- Turns a crankshaft from a motor's pinion, three to one.
- The pinion has 12 teeth, module 1.5, 20° pressure angle, shift +0.5. Its axis is 36 mm from the crankshaft's, and it drives two such gears on opposite sides.
- Shaft: ten involute teeth, module 1.25, shift +1, 14 mm over the tips, 11.9 mm at the roots. Circlip grooves leave exactly 7 mm between them. A dot on the end where the gear goes on, 5 mm off the axis, is in line with one tooth.
- The gear turns in a round pocket of 59 mm.
- 7 N m in normal running, 35 N m in an emergency stop, both ways, in grease.
- Play against the shaft is not allowed; play against the pinion should be about 0.06 mm.
- Both gears must stand in the same phase to their shafts, and the fitter must be able to see it.
- 10,000 a year, two in each reducer.

Three to one on a 12-tooth pinion means 36 teeth, and 1.5 × 48 / 2 = 36 mm matches the given centres. A shift of -0.5 balances the pinion's +0.5 and keeps that distance. The tips reach 55 mm, so 2 mm stays free in the pocket.

The tooth load is 7 / 0.027 = 260 N, or 1.3 kN in an emergency, on a face 7 mm wide. The width fills the space between the circlips. Carburised 16MnCr5 gives hard flanks. The blank is turned from bar, the hub broached, and the teeth hobbed on that hub so that both run true.

The hub's grooves are 0.02 mm narrower than the shaft's teeth, so it is pressed on. Its bore of 12.8 mm and groove diameter of 14.8 mm leave 0.4 mm at the shaft's tips and 0.46 mm at its roots, and only the flanks grip. One tooth gap is timed to a hub groove. A dot 22 mm out shows that line. It is on the upper face, because the gear goes on from above and would itself hide a dot underneath, then and afterwards. The gear is otherwise the same both ways up: it must be fitted with the dot on top, in line with the dot on the shaft's end.

The model, in CadQuery:

```python
"""Spur gear."""

import math
import cadquery as cq

BREAK = 0.3  # chamfer of small edges
DRILL_POINT = 140
PRESSURE_ANGLE = 20
GEAR_TEETH, GEAR_MODULE, GEAR_SHIFT, GEAR_BACKLASH, GEAR_D = 36, 1.5, -0.5, 0.06, 55
GEAR_W = 7
GEAR_MARK_R = 22  # a dot on the upper face, to be put in line with the dot on the crankshaft's end
SPLINE_TEETH = 10
SPLINE_MODULE = 1.25
SPLINE_SHIFT = 1
SPLINE_GRIP = 0.02  # the hub's grooves are so much narrower than the teeth; gears and shafts are gauged and paired after hardening
HUB_MINOR_D, HUB_MAJOR_D = 12.8, 14.8
TIMING_D = 1.2


def polar(radius, angle):
    return radius * math.cos(math.radians(angle)), radius * math.sin(math.radians(angle))


def point_length(d, angle=DRILL_POINT):
    return d / 2 / math.tan(math.radians(angle / 2))


def bore(d, mouth, end, lead=0.0, far_lead=0.0, point=False):
    """The room of a hole along z, from its chamfered mouth to a floor, a drill's point or a second mouth."""
    r, way = d / 2, math.copysign(1, end - mouth)
    near = [(r + lead, mouth), (r, mouth + way * lead)] if lead else [(r, mouth)]
    far = [(r, end - way * far_lead), (r + far_lead, end)] if far_lead else [(r, end)]
    outline = [(0, mouth), *near, *far, (0, end + way * point * point_length(d))]
    return cq.Workplane("XZ").polyline(outline).close().revolve(360, (0, 0, 0), (0, 1, 0))


def tooth_half_angle(radius, teeth, module, shift, thinner):
    """Half the angle that an involute tooth takes at that radius."""
    pressure = math.radians(PRESSURE_ANGLE)
    there = math.acos(min(1, module * teeth / 2 * math.cos(pressure) / radius))
    at_pitch = (math.pi / 2 + 2 * shift * math.tan(pressure) - thinner / module) / teeth
    return math.degrees(at_pitch + math.tan(pressure) - pressure - math.tan(there) + there)


def add_tooth(outline, at, flank):
    """Draws one tooth on from the foot of its first flank: flank, tip, flank."""
    (foot_r, foot), (middle_r, middle), (tip_r, tip) = flank
    return (
        outline.threePointArc(polar(middle_r, at - middle), polar(tip_r, at - tip))
        .threePointArc(polar(tip_r, at), polar(tip_r, at + tip))
        .threePointArc(polar(middle_r, at + middle), polar(foot_r, at + foot))
    )


def hobbed_outline(teeth, module, shift, tip_d, backlash):
    """Involute teeth, the first on +x, with round roots."""
    root = module * (teeth / 2 - 1.25 + shift)
    form = max(module * teeth / 2 * math.cos(math.radians(PRESSURE_ANGLE)), root + 0.35 * module)
    flank = [(r, tooth_half_angle(r, teeth, module, shift, backlash)) for r in (form, (form + tip_d / 2) / 2, tip_d / 2)]
    pitch = 360 / teeth
    gap = pitch / 2 - flank[0][1]
    outline = cq.Workplane("XY").moveTo(*polar(form, -flank[0][1]))
    for at in (k * pitch for k in range(teeth)):
        outline = add_tooth(outline, at, flank).spline(
            [polar(root + rise * (form - root), at + pitch / 2 + across * gap) for across, rise in ((-0.72, 0.25), (0, 0), (0.72, 0.25), (1, 1))],
            includeCurrent=True,
        )
    return outline.close()


def hub_flank(steps=2):
    """One flank of a groove in the gear's splined hub, from the bore outward: (radius, half angle)."""
    radii = [(HUB_MINOR_D + k * (HUB_MAJOR_D - HUB_MINOR_D) / steps) / 2 for k in range(steps + 1)]
    return [(r, tooth_half_angle(r, SPLINE_TEETH, SPLINE_MODULE, SPLINE_SHIFT, SPLINE_GRIP)) for r in radii]


flank, pitch = hub_flank(), 360 / SPLINE_TEETH
hub = cq.Workplane("XY").moveTo(*polar(HUB_MINOR_D / 2, -flank[0][1]))
for at in (k * pitch for k in range(SPLINE_TEETH)):
    hub = add_tooth(hub, at, flank).threePointArc(
        polar(HUB_MINOR_D / 2, at + pitch / 2), polar(HUB_MINOR_D / 2, at + pitch - flank[0][1])
    )
hub = hub.close().extrude(GEAR_W)

# a tooth gap is timed to the hub's groove on +x
gear = (
    hobbed_outline(GEAR_TEETH, GEAR_MODULE, GEAR_SHIFT, GEAR_D, GEAR_BACKLASH)
    .extrude(GEAR_W)
    .rotate((0, 0, 0), (0, 0, 1), 180 / GEAR_TEETH)
    .cut(hub)
    .cut(bore(HUB_MINOR_D, 0, GEAR_W, BREAK, BREAK))
    .cut(bore(TIMING_D, GEAR_W, GEAR_W - BREAK, point=True).translate((GEAR_MARK_R, 0, 0)))
)

result = gear
```
